All the switchgear goes on one upright plate that is wired on the bench, then screwed into the cabinet from behind. Please lay it out.

Measure from the cabinet's middle and its floor. Two 40 mm posts stand at -140 and +300, each with M5 threads at 106, 272 and 617 up. The frame begins at +483 and at 702 up; hoses hang at -320. On its way in the plate also passes the rear corner post, which begins at +475, and two door switch brackets that hang down to 634 up. The plate carries two 570 mm device rails, a row of drives up to 168 high with 20 mm free at both ends for wires, four level wiring ducts 730 long and one upright duct joining them, all 30 wide. A relay (screws 47.6 apart) and a valve manifold (156) share the drives' row, a small circuit board on M3 screws (72 x 42) sits beside the upper rail, and an air distributor (54) goes on the front face. That is about 10 kg with wiring. Motor cables and hoses come through from the front in eight places. Once it's in, nobody reaches behind it. It must earth well. 60 a year.

The ducts set the width: 730 plus the 30 mm upright one is 760, so the plate is 770 wide. At 610 high it holds four ducts with three rows of gear between them, and the drives keep more than 20 mm at each end. In place, it clears the frame by 3 mm on the right. Pushed straight in, it would catch the corner post by 5 mm and the switch brackets by 38 mm, so it goes in 20 mm to the left and 42 mm low, then moves right and up.

It is 2 mm galvanised sheet, laser-cut and left flat. Bare zinc gives the gear earth contact without scraping paint, and with no bends the blank is finished as it leaves the laser. The posts are painted, so the plate can't rely on them for its own earth: an M6 stud welded to its rear face at -162.5 and 146 up takes the earth wire, and needs no hole.

Because nobody reaches behind, 36 holes take pressed-in nuts, 32 for M4 and 4 for M3, so the gear can be changed without holding a nut. The air distributor is the exception: its two nuts sit on the rear face and its screws go in from the front, so the plate must come out to change it. Eight 26 mm holes with room for grommets pass the cables and hoses. Six M5 screws hold it to the posts; plate and gear, about 17 kg, load each with 28 N.

The part in OpenSCAD (millimetres):

```openscad
// Electrical plate. x counts from the cabinet's middle, y toward its back,
// z from the ground: the cabinet's floor lies at z = 138.

$fn = 96;

CLEARANCE = 5.5;  // M5, ISO 273 medium
CLINCH_M3 = 4.2;  // self-clinching nuts: shank
CLINCH_M4 = 5.4;
GROMMET_HOLE = 26;

// Every point of the given coordinates
function grid(xs, zs) = [for (x = xs, z = zs) [x, z]];

function span(width, middle = 0) = [middle - width / 2, middle + width / 2];

CAB_Z = [96, 880];
BOX_TUBE = 40;
DECK_SEAM = -140;
CROSS_X = [DECK_SEAM, 300];
PLATE_POST_Y = 80;
FLOOR_T = 2;
FLOOR_Z = [CAB_Z[0] + BOX_TUBE, CAB_Z[0] + BOX_TUBE + FLOOR_T];
VALVE_HOLES = 156;
ISLAND_INLET_X = 66;

PANEL_T = 2;
PANEL_X = [-290, 480];
PANEL_Y = PLATE_POST_Y + BOX_TUBE / 2 + PANEL_T;
PANEL_Z = [200, 810];
PANEL_R = 5;
PLATE_POST_Z = (FLOOR_Z[1] + CAB_Z[1] - BOX_TUBE) / 2;
PLATE_POST_HOLES = [-245, -79, 266];
DUCT_W = 30;
DUCT_Z = [215, 353, 600, 795];
DUCT_X = 75;
DUCT_L = 730;
RISER = [DUCT_X + (DUCT_L + DUCT_W) / 2, (DUCT_Z[0] + DUCT_Z[3]) / 2];
RISER_L = DUCT_Z[3] - DUCT_Z[0] + DUCT_W;
DIN_X = 145;
DIN_HOLES = [-275, -40, 250];
POWER_ROW = 284;
DRIVE_ROW = 480;
CONTROL_ROW = 697.5;
SERVO_DRIVES = [410, 230];
SERVO_DRIVE_HOLES = 156;
STEPPER_DRIVES = [130, 60, -10];
STEPPER_DRIVE_HOLES = 110;
HEATER_RELAY = [325, DRIVE_ROW];
HEATER_RELAY_HOLES = 47.6;
DECK_VALVES = [-190, DRIVE_ROW];
BOARD = [-212.5, CONTROL_ROW];
BOARD_HOLES = [72, 42];
PLATE_HOLES = concat(
    grid([368, 180, 95, 25, -45], [DRIVE_ROW]),
    grid([-70, -226], [DRIVE_ROW + 72]),
    [[DECK_VALVES[0] - ISLAND_INLET_X, DRIVE_ROW - 72]]
);
AIR_DISTRIBUTOR = [-235, 295];
DISTRIBUTOR_HOLES = 54;

// Screw patterns, as [x, z] on the plate
DISTRIBUTOR_SCREWS = grid(span(DISTRIBUTOR_HOLES, AIR_DISTRIBUTOR[0]), [AIR_DISTRIBUTOR[1] - 11]);
PANEL_SCREWS = grid(CROSS_X, [for (z = PLATE_POST_HOLES) PLATE_POST_Z + z]);
DIN_SCREWS = grid([for (x = DIN_HOLES) DIN_X - x], [POWER_ROW, CONTROL_ROW]);
DUCT_SCREWS = concat(
    grid(span(DUCT_L - 60, DUCT_X), DUCT_Z),
    grid([RISER[0]], span(RISER_L - 60, RISER[1]))
);
DRIVE_SCREWS = concat(
    grid(SERVO_DRIVES, span(SERVO_DRIVE_HOLES, DRIVE_ROW)),
    grid(STEPPER_DRIVES, span(STEPPER_DRIVE_HOLES, DRIVE_ROW))
);
RELAY_SCREWS = grid([HEATER_RELAY[0]], span(HEATER_RELAY_HOLES, HEATER_RELAY[1]));
DECK_VALVE_SCREWS = grid(span(VALVE_HOLES, DECK_VALVES[0]), [DECK_VALVES[1]]);
BOARD_SCREWS = grid(span(BOARD_HOLES[0], BOARD[0]), span(BOARD_HOLES[1], BOARD[1]));

module outline() {
    translate([PANEL_X[0] + PANEL_R, PANEL_Z[0] + PANEL_R])
        offset(r = PANEL_R)
            square([PANEL_X[1] - PANEL_X[0] - 2 * PANEL_R, PANEL_Z[1] - PANEL_Z[0] - 2 * PANEL_R]);
}

module holes(d, points) {
    for (p = points)
        translate(p) circle(d = d);
}

module clinch_holes() {
    holes(CLINCH_M3, BOARD_SCREWS);
    holes(CLINCH_M4, concat(RELAY_SCREWS, DIN_SCREWS, DUCT_SCREWS, DRIVE_SCREWS,
                            DECK_VALVE_SCREWS, DISTRIBUTOR_SCREWS));
}

module plate() {
    translate([0, PANEL_Y, 0])
        rotate([90, 0, 0])
            linear_extrude(height = PANEL_T)
                difference() {
                    outline();
                    holes(GROMMET_HOLE, PLATE_HOLES);  // hoses and motor cables pass here
                    holes(CLEARANCE, PANEL_SCREWS);
                    clinch_holes();
                }
}

plate();
```
